The lowest point of a sprayer drone's tank needs an outlet that can be unscrewed by hand to clean its strainer. Only 200 a year.

Heights are from the sump's lower face, z up and y aft.
- Sump: 36 mm outside, 24 mm mouth. Two turns of a ridge 1.4 mm high, pitch 3, start at z = 2.5 on the +x side. The ridge is 0.9 mm wide at its tip, with 20 degree flanks.
- The tank's floor begins at z = 10.
- Strainer: bought disc, 28.5 x 3 mm.
- Hose fitting: M12 x 1.5, 10 mm of thread, 17 mm hexagon, with a 16 mm flat seal. It must point aft.
- Ground clearance allows 40 mm below the face.
- Contents: pesticide and fertiliser solutions, under their own head and the pump's suction.
- Wet gloves.

Polypropylene stands up to the chemicals, and at 200 a year a mould with an unscrewing core would never pay. I turn the cover from bar and mill its side.

It is 46 mm across and reaches from 9 mm above the sump's face to 22 below. Its threaded skirt takes the sump's ridge. The cover stops hard on the face, so the seal can't be crushed: a 28 x 2 O-ring in a seat 1.5 mm deep is squeezed by a quarter.

The strainer presses into a 28.4 mm seat, and the O-ring is stretched over its rim, so both come away with the cover. Beneath lies a 22 mm chamber with a 3.5 mm floor.

The M12 port opens into this chamber from a flat on the aft side. The flat starts 2 mm below the face, so it doesn't thin the threaded wall. Three finger flutes on each flank, 2.5 mm deep, give wet gloves a hold.

The part in CadQuery (millimetres):

```python
"""Sump cover."""

import math
import cadquery as cq

LEAD_IN = 0.5
LOCK_PLAY = 0.02
SUMP_D = 36
SUMP_PITCH = 3
SUMP_START = 2.5
RIDGE_H = 1.4
RIDGE_W = 0.9
RIDGE_FLANK = 20
RIDGE_PLAY = 0.3
RIDGE_GROOVE_W = 1
SUMP_COVER_D, SUMP_COVER_TOP, SUMP_COVER_BOTTOM, SUMP_COVER_R = 46, 9, -22, 5
SUMP_SEAT_D = 33.7
SUMP_SEAT = -1.5
STRAINER_SEAT_D = 28.4
STRAINER_T = 3
CHAMBER_D, CHAMBER_FLOOR, SUMP_RELIEF_D, SUMP_RELIEF_W = 22, -18.5, 39.6, 3
GRIP_ANGLES, GRIP_R, GRIP_DEEP, GRIP_TOP = (135, 165, 195, -15, 15, 45), 5, 2.5, -4  # finger flutes on both flanks, behind the smooth front
PORT_D = 12
PORT_Z = -12
PORT_FACE = 20
PORT_STEP = -2


def sin(angle):
    return math.sin(math.radians(angle))


def cos(angle):
    return math.cos(math.radians(angle))


def tan(angle):
    return math.tan(math.radians(angle))


def polar(radius, angle):
    return radius * cos(angle), radius * sin(angle)


def thread_turns(pitch, tip, tip_r, base_r, centre, turns, flank=0):
    """A thread's ridge or groove about the z axis, turn by turn; it crosses the x axis at the height centre."""
    base_r += math.copysign(0.3, base_r - tip_r)
    half = tip / 2 + abs(base_r - tip_r) * tan(flank)
    turn = (
        cq.Workplane("XZ")
        .polyline([(tip_r, -tip / 2), (tip_r, tip / 2), (base_r, half), (base_r, -half)])
        .close()
        .sweep(cq.Wire.makeHelix(pitch, pitch, tip_r), isFrenet=True)
    )
    return [turn.rotate((0, 0, 0), (0, 0, 1), 360 * (k % 1)).translate((0, 0, centre + k * pitch)) for k in turns]


GROOVE_SHIFT = (RIDGE_GROOVE_W - RIDGE_W) / 2 + RIDGE_PLAY * tan(RIDGE_FLANK) - LOCK_PLAY  # a tight cover bears on one flank of the sump's ridge
SUMP_GROOVE = SUMP_START - GROOVE_SHIFT

rim, bore, relief = SUMP_COVER_D / 2, SUMP_D / 2 + RIDGE_PLAY, SUMP_RELIEF_D / 2
cover = (
    cq.Workplane("XZ")
    .polyline([
        (0, SUMP_COVER_BOTTOM),
        (rim, SUMP_COVER_BOTTOM),
        (rim, SUMP_COVER_TOP - LEAD_IN),
        (rim - LEAD_IN, SUMP_COVER_TOP),
        (relief, SUMP_COVER_TOP),
        (bore, SUMP_COVER_TOP + bore - relief),
        (bore, SUMP_RELIEF_W),
        (relief, SUMP_RELIEF_W),
        (relief, 0),
        (SUMP_SEAT_D / 2, 0),
        (SUMP_SEAT_D / 2, SUMP_SEAT),
        (STRAINER_SEAT_D / 2, SUMP_SEAT),
        (STRAINER_SEAT_D / 2, -STRAINER_T),
        (CHAMBER_D / 2, -STRAINER_T),
        (CHAMBER_D / 2, CHAMBER_FLOOR),
        (0, CHAMBER_FLOOR),
    ])
    .close()
    .revolve(360, (0, 0), (0, 1))
    .faces("<Z")
    .edges()
    .fillet(SUMP_COVER_R)
)

for groove in thread_turns(SUMP_PITCH, RIDGE_GROOVE_W, bore + RIDGE_H, bore, SUMP_GROOVE, (-0.25, 0.75, 1.75), RIDGE_FLANK):
    cover = cover.cut(groove)

# the flat for the barb's seal stops short of the thread's wall
flat = (
    cq.Workplane("XY", origin=(0, PORT_FACE, PORT_STEP))
    .box(SUMP_COVER_D, SUMP_COVER_D, SUMP_COVER_D, centered=(True, False, False))
    .translate((0, 0, -SUMP_COVER_D))
)
# the outlet faces aft
outlet = cq.Workplane("XZ", origin=(0, PORT_FACE, PORT_Z)).circle(PORT_D / 2).extrude(PORT_FACE)
grips = (
    cq.Workplane("XY", origin=(0, 0, GRIP_TOP))
    .pushPoints([polar(rim - GRIP_DEEP + GRIP_R, angle) for angle in GRIP_ANGLES])
    .circle(GRIP_R)
    .extrude(-SUMP_COVER_D)
)

result = cover.cut(flat).cut(outlet).cut(grips)
```
